- A machine's dog pushes this part of a limit switch 4.2 mm along its axis. A sprung inner plunger inside it works the contact.
- Heights are from the step in the bushing that stops it at rest.
- Bushing: bore 7.8 from 0 to +5 mm, 9.2 wide just below the step. The tip rests at +13.1.
- Return spring: 8.8 outside, 7.4 inside, upper end at −0.8, 5.2 to 9.9 N.
- End stop: hard steel ring with a bore of 6, face at −10.2. It takes 60 N.
- Overtravel spring: 4.7 outside, from −1.4 to +10.6, up to 10.4 N. It presses the inner plunger's 4.8 head onto a retaining ring of brass, 5.54 outside over its knurl, lying from −5.4 to −2.4.
- Dog speed up to 0.5 m/s, 10 million operations, in coolant and chips at −10 to +80 °C.
- 100,000 a year.

The tip takes the dog's blow and rubbing 10 million times in coolant, so the plunger is 420 stainless, which resists rust and can be hardened at the tip. Every surface is round about one axis, so it is turned from bar.

- **Stem:** 7.75, for 0.05 play in the bushing. The end is domed by 0.7, which keeps a slightly tilted dog near the axis.
- **Flange:** 8.8 across and 0.8 thick. It reaches 0.5 past the bore to stop the plunger, and the return spring pushes under it.
- **Skirt:** 7 across, to pass inside the spring. It ends at −6, so it lands on the stop after 4.2 mm. Contact runs from the stop's 6 bore to the skirt's chamfer at 6.6: 60 / 5.9 mm² = 10 MPa.
- **Bores:** a 5 mm pocket holds the overtravel spring and leaves 2.5 of steel at the tip. The mouth is 5.5 for a press fit on the ring, and 3.6 deep, so the ring sits 0.6 back and never strikes the stop.

CAD program (build123d, mm):

```python
"""Plunger, tip up. The origin is on its axis at the skirt's end, 6 mm below the bushing's step.

Names that end in _Z are heights from another datum, in which that step is at 41.4.
"""

from build123d import *

CEILING_Z = 29.5
STEP_Z = 41.4
STAKE_DEPTH = 0.5
LIP_H = 0.4
PLUNGER_D, PLUNGER_PLAY, TIP_Z, DOME_H, TIP_R, STROKE = 7.8, 0.05, 54.5, 0.7, 0.3, 4.2
FLANGE_D, FLANGE_T, SKIRT_D, LEAD_IN = 8.8, 0.8, 7, 0.2
POCKET_D, POCKET_Z = 5, 52  # the overtravel spring's pocket
RETAINER_D = 5.5
RETAINER_H = 3
RETAINER_Z = 36
SEAT_T = 0.8
SEAT_Z = CEILING_Z + STAKE_DEPTH + LIP_H
SKIRT_Z = SEAT_Z + SEAT_T + STROKE
UP = (Align.CENTER, Align.CENTER, Align.MIN)


def steps(start, *lands):
    """Half section of a round piece: from the height start, each land is a diameter and the height where it ends."""
    points = [(0, start)]
    for d, end in lands:
        points += [(d / 2, points[-1][1]), (d / 2, end)]
    return points + [(0, points[-1][1])]


with BuildPart() as plunger:
    r, length, step = (PLUNGER_D - PLUNGER_PLAY) / 2, TIP_Z - SKIRT_Z, STEP_Z - SKIRT_Z
    with BuildSketch(Plane.XZ) as half:
        with BuildLine():
            Polyline((0, length), *steps(0, (SKIRT_D, step - FLANGE_T), (FLANGE_D, step), (2 * r, length - DOME_H))[:-1])
            TangentArc((0, length), (r, length - DOME_H), tangent=(1, 0))
        make_face()
        fillet(half.vertices().sort_by(Axis.Y)[-2], TIP_R)
    revolve(axis=Axis.Z)
    chamfer(plunger.edges().sort_by(Axis.Z)[0], LEAD_IN)
    for bore, top in ((POCKET_D, POCKET_Z), (RETAINER_D, RETAINER_Z + RETAINER_H)):
        Cylinder(bore / 2, top - SKIRT_Z, align=UP, mode=Mode.SUBTRACT)

result = plunger.part
```
